The working surface of a measuring bench, 20 a year, lies on a steel frame and ends flush with a surround 12 mm above it. Count x from the bench's middle and y from the frame's front face. The surround's inner faces are at x = ±598 and y = 0; the frame ends at y = 708. Two units rise through the surface from their own base plate, 4 mm beneath, and must not be touched: a fixture 672 × 130 mm centred at x = -72, y = 183, and a drive unit within x = -478 to 515 and y = 421 to 653. M4 screws come up through the frame at x = ±573, y = 124 and 584. A sheet housing is screwed down with M5 at x = ±180 and ±540, y = 400.5 and 692.5, and at x = ±584, y = 435.5 and 655.5. An operator may lean on it with 500 N. It meets oils, solvents and dropped tools.

The surface must be stiff at 12 mm, resist solvents and hold threads. Solid phenolic laminate does all three; chipboard would need edging round two openings, and 12 mm steel would weigh over 45 kg against about 8 kg.

It is routed in one clamping, face down on a vacuum table. The sheet is 1,194 mm wide, leaving 1 mm to the surround at front and sides. The fixture's opening clears it by 2 mm all round. The drive's opening is 1,020 × 248 mm, with 8 mm corners that a router cutter can follow.

The housing's twelve M5 threads are cut straight through the laminate. The four fixing points are blind, so that nothing shows on top: brass M4 inserts, 8 mm long, sit in holes 9 mm deep and leave 3 mm above them.

The weak place is the 163 mm strip between the openings. The housing's front wall stands on it and stiffens it. I estimate 1.3 mm of sag under 500 N, inside the 4 mm gap, and this has to be tested.

The model, in CadQuery:

```python
"""Worktop. Its underside is z = 0, and y = 0 lies 333 mm behind the frame's front face."""

import cadquery as cq

INSERT = (5.5, 8)


def grid(xs, ys, zs):
    """Every point with one of xs, ys and zs; a single number stands for itself."""
    xs, ys, zs = (v if isinstance(v, (tuple, list, range)) else [v] for v in (xs, ys, zs))
    return [(x, y, z) for x in xs for y in ys for z in zs]


def span(size, middle=0):
    return middle - size / 2, middle + size / 2


def row(count, pitch, middle=0):
    return [middle + (k - (count - 1) / 2) * pitch for k in range(count)]


HALF_WIDTH = 600
RIM_T = 2
FRAME_X = HALF_WIDTH - RIM_T
Y_FRONT, Y_BACK = -333, 375
Y_MIDDLE = (Y_FRONT + Y_BACK) / 2
TUBE = 50
Z_FRAME = 843
Z_TOP = 855
SIDE_X = FRAME_X - TUBE / 2
WORKTOP_HOLES_Y = span(460)
SHEET_T = 1.5
WINDOW_X, WINDOW_Y, WINDOW_R = (-495, 525), (80, 328), 8  # the bedplate closes it from below
HOUSING_Y = 51.5
WALL_BACK_Y = Y_BACK - SHEET_T
FRONT_FEET = grid(row(4, 360), HOUSING_Y + 16, 0)
BACK_FEET = grid(row(4, 360), WALL_BACK_Y - 14, 0)
END_Y = (HOUSING_Y + WALL_BACK_Y) / 2
END_FEET_Y = span(220)
END_FOOT_IN = 14
LINE_Y = -150  # the fixture's centre line
FIXTURE_X = (-408, 264)
FIXTURE_W = 130


def block(x, y, z, corner):
    """A box between the two values of x, y and z, with its upright edges rounded."""
    return (
        cq.Workplane("XY", origin=(x[0], y[0], z[0]))
        .box(x[1] - x[0], y[1] - y[0], z[1] - z[0], centered=False)
        .edges("|Z")
        .fillet(corner)
    )


def holes(points, d, depth):
    """Holes whose mouths lie at points on the underside."""
    return cq.Workplane("XY").pushPoints(points).circle(d / 2).extrude(depth)


END_FEET_AT = grid(span(2 * (FRAME_X - END_FOOT_IN)), [END_Y + y for y in END_FEET_Y], 0)
WORKTOP_SCREWS = grid(span(2 * SIDE_X), [Y_MIDDLE + y for y in WORKTOP_HOLES_Y], 0)

t = Z_TOP - Z_FRAME
fixture_x = (FIXTURE_X[0] - 2, FIXTURE_X[1] + 2)
result = (
    block(span(2 * FRAME_X - 2), (Y_FRONT + 1, Y_BACK), (0, t), 3)
    .cut(block(WINDOW_X, WINDOW_Y, (0, t), WINDOW_R))
    .cut(block(fixture_x, span(FIXTURE_W + 4, LINE_Y), (0, t), 6))
    .cut(holes(FRONT_FEET + BACK_FEET + END_FEET_AT, 5, t))
    .cut(holes(WORKTOP_SCREWS, INSERT[0], INSERT[1] + 1))
)
```
